The cast base of a robot is open underneath, and this part closes it so that a slack loop of cables, up to 50 N, can lie inside. From the swivel axis the opening has a radius of 226 mm; round it runs a recess of 246 mm radius, 8 mm deep from the floor the robot stands on, with five M5 threads at 237 mm radius, at 0, 72, 135, 225 and 288°. The base's foot closes the recess all round on the floor, but for a channel at 270°, 160 mm wide and 5 mm deep, that leads out under the foot. Nothing may touch the floor, and if a cooling hose leaks, its full 12 l/min must get out below rather than rise among the cables; 480 a year.

Only a flat disc is needed: 490 mm across, laser-cut from 2 mm DC01 and powder coated against the water. It sits on the recess's ledge with 1 mm of play all round. The M5 heads, 5 mm high, hang below it and still clear the floor by 1 mm.

Two millimetres is enough. A 50 N load at the centre bends the disc by about 1 mm, and there are 6 mm beneath it.

Twelve 10 mm holes at 208 mm radius let water out, just inside the opening's edge. Together they have 940 mm² of area, so 12 l/min needs about 6 mm of head to pass them. The channel under the foot has only 800 mm²: it runs full at 0.25 m/s, which backs the water up to about 11 mm above the floor, 3 mm over the plate's top. So up to about 9 mm stands on the plate while the hose leaks. Being spread round the whole circle, the holes still drain when the robot stands slightly out of level or the cables cover some of them.

The part in build123d (millimetres):

```python
"""Floor plate."""

import math
from typing import NamedTuple
from build123d import *

UP = (0, 0, 1)
DOWN = (0, 0, -1)
CUT = Mode.SUBTRACT


class Thread(NamedTuple):
    pitch: float
    tap_drill: float
    clearance: float
    head: float
    counterbore: float
    key: float


METRIC = {3: Thread(0.5, 2.5, 3.4, 5.5, 6.5, 2.5), 4: Thread(0.7, 3.3, 4.5, 7, 8, 3), 5: Thread(0.8, 4.2, 5.5, 8.5, 10, 4),
          6: Thread(1, 5, 6.6, 10, 11, 5), 8: Thread(1.25, 6.8, 9, 13, 14, 6), 10: Thread(1.5, 8.5, 11, 16, 18, 8),
          12: Thread(1.75, 10.2, 13.5, 18, 20, 10), 14: Thread(2, 12, 15.5, 21, 23, 12), 16: Thread(2, 14, 17.5, 24, 26, 14), 20: Thread(2.5, 17.5, 22, 30, 42, 17)}


def place(origin, z=UP, x=None):
    return Plane(origin, x_dir=x, z_dir=z).location


def point(frame, *at):
    return tuple(round(v, 4) for v in (frame * Pos(*at)).position)


def heading(frame, way):
    return tuple(round(v, 7) for v in (frame * Pos(*way)).position - frame.position)


def shifted(spots, way, by):
    return [tuple(v + w * by for v, w in zip(spot, way)) for spot in spots]


def polar(radius, angle):
    return radius * math.cos(math.radians(angle)), radius * math.sin(math.radians(angle))


def ring(radius, angles, z):
    """Spots on a circle: at the angles listed, or so many at even steps."""
    angles = [(k + 0.5) * 360 / angles for k in range(angles)] if isinstance(angles, int) else angles
    return [(*polar(radius, a), z) for a in angles]


def sleeve(bore, outside, z0, z1, edge=0):
    """Half section of a ring, or of a rod if the bore is 0, with its edges chamfered."""
    r, big = bore / 2, outside / 2
    if not edge:
        return [(r, z0), (big, z0), (big, z1), (r, z1)]
    inside = [(r + edge, z1), (r, z1 - edge), (r, z0 + edge), (r + edge, z0)] if bore else [(0, z1), (0, z0)]
    return [(big - edge, z0), (big, z0 + edge), (big, z1 - edge), (big - edge, z1), *inside]


class Seat(NamedTuple):
    """A round machined face or bore: its floor is at `at`, and it is cleared for `height` along `way`. A fit has a lead-in at its mouth."""
    note: str
    way: tuple
    at: tuple
    d: float
    height: float
    fit: bool = False

    def moved(self, frame):
        return self._replace(way=heading(frame, self.way), at=point(frame, *self.at))


class Pad(NamedTuple):
    """A flat machined face: an outline in `plane`, cleared from `level` to `top`."""
    note: str
    plane: Plane
    outline: list
    level: float
    top: float


class Holes(NamedTuple):
    """Holes whose mouths lie at `spots` and look along `way`. Kinds: drill, flat, ream, and tap with a thread so deep."""
    way: tuple
    spots: list
    d: float
    depth: float
    kind: str = "drill"
    thread: float = 0

    def moved(self, frame):
        return self._replace(way=heading(frame, self.way), spots=[point(frame, *s) for s in self.spots])


class Bolts(NamedTuple):
    """Screws whose heads bear at `spots` and look along `way`; they clamp `grip`, with a washer (bore, outside, thickness) if any, from counterbores `sink` deep."""
    way: tuple
    spots: list
    d: int
    length: int
    grip: float
    sink: float = 0
    washer: tuple = (0, 0, 0)

    def moved(self, frame):
        return self._replace(way=heading(frame, self.way), spots=[point(frame, *s) for s in self.spots])

    def clear(self):
        size, (_, outside, under) = METRIC[self.d], self.washer
        sunk = [Holes(self.way, shifted(self.spots, self.way, self.sink), max(size.counterbore, outside + 1), self.sink + under, "flat")] if self.sink else []
        return [*sunk, Holes(self.way, shifted(self.spots, self.way, -under), size.clearance, self.grip - under + 0.5)]

    def tapped(self, through=0):
        pitch = METRIC[self.d].pitch
        thread = math.ceil((through or self.length - self.grip) + (2 if through else 1.5) * pitch)
        return [Holes(self.way, shifted(self.spots, self.way, -self.grip), self.d, thread + math.ceil(1.6 * pitch), "tap", thread)]


LEAD_IN = 0.8
FLOOR_PLATE_D, FLOOR_RECESS = 490, 8  # closes the base; the harness's slack for J1 lies on it
FLOOR_BOLTS = Bolts(DOWN, ring(237, (0, 72, 135, 225, 288), FLOOR_RECESS - 2), 5, 10, 2)
WEEP_HOLES = Holes(UP, ring(208, 12, FLOOR_RECESS), 10, FLOOR_RECESS)


def outline_wire(corners):
    """A closed line through corners (u, v) or (u, v, radius), in the XY plane."""
    spots, turns = [Vector(*c[:2]) for c in corners], []
    for k, (corner, at) in enumerate(zip(corners, spots)):
        radius = corner[2] if len(corner) > 2 else 0
        back, on = (spots[k - 1] - at).normalized(), (spots[(k + 1) % len(spots)] - at).normalized()
        half = math.radians(back.get_angle(on)) / 2
        turns.append([at + back * (radius / math.tan(half)), at + (back + on).normalized() * (radius / math.sin(half) - radius), at + on * (radius / math.tan(half))] if radius else [at])
    edges = []
    for turn, following in zip(turns, turns[1:] + turns[:1]):
        if len(turn) == 3:
            edges.append(Edge.make_three_point_arc(*turn))
        if (following[0] - turn[-1]).length > 1e-6:
            edges.append(Edge.make_line(turn[-1], following[0]))
    return Wire(edges)


def sketch(corners, plane=Plane.XY, level=0):
    return Face(outline_wire(corners)).moved(plane.offset(level).location)


def slab(corners, z0, z1, plane=Plane.XY, taper=0, mode=Mode.ADD):
    """An outline extruded from z0 to z1; with a taper it narrows on the way."""
    face, way = sketch(corners, plane, z0), plane.z_dir * math.copysign(1, z1 - z0)
    if face.normal_at().dot(way) < 0:
        face = sketch(corners[::-1], plane, z0)
    return extrude(face, abs(z1 - z0), dir=way, taper=taper, mode=mode)


def turned(section, frame=Location(), mode=Mode.ADD, angle=360):
    """A half section (radius, z) revolved about the frame's Z axis."""
    return revolve(sketch(section, Plane.XZ).moved(frame), Axis(frame.position, Plane(frame).z_dir), angle, mode=mode)


def cutters(cut):
    if isinstance(cut, Pad):
        return [slab(cut.outline, cut.level, cut.top, cut.plane, mode=Mode.PRIVATE)]
    r = cut.d / 2
    if isinstance(cut, Seat):
        mouth = [(r, cut.height - LEAD_IN), (r + LEAD_IN, cut.height)] if cut.fit else [(r, cut.height)]
        return [turned([(0, 0), (r, 0), *mouth, (0, cut.height)], place(cut.at, cut.way), Mode.PRIVATE)]
    core = METRIC[cut.d].tap_drill / 2 if cut.kind == "tap" else r
    wall = [(r, -cut.thread), (core, -cut.thread)] if cut.kind == "tap" else []
    hole = turned([(0, 0), (r, 0), *wall, (core, -cut.depth), (0, -cut.depth)], mode=Mode.PRIVATE)
    return [hole.moved(place(spot, cut.way)) for spot in cut.spots]


def machined(cuts):
    """Cuts the seats and pads, then the holes."""
    for kinds in ((Seat, Pad), Holes):
        if tools := [tool for cut in cuts if isinstance(cut, kinds) for tool in cutters(cut)]:
            add(tools, mode=CUT)


section = sleeve(0, FLOOR_PLATE_D, FLOOR_RECESS - FLOOR_BOLTS.grip, FLOOR_RECESS)
cuts = [*FLOOR_BOLTS.clear(), WEEP_HOLES]

with BuildPart() as piece:
    turned(section)
    machined(cuts)

result = piece.part
```
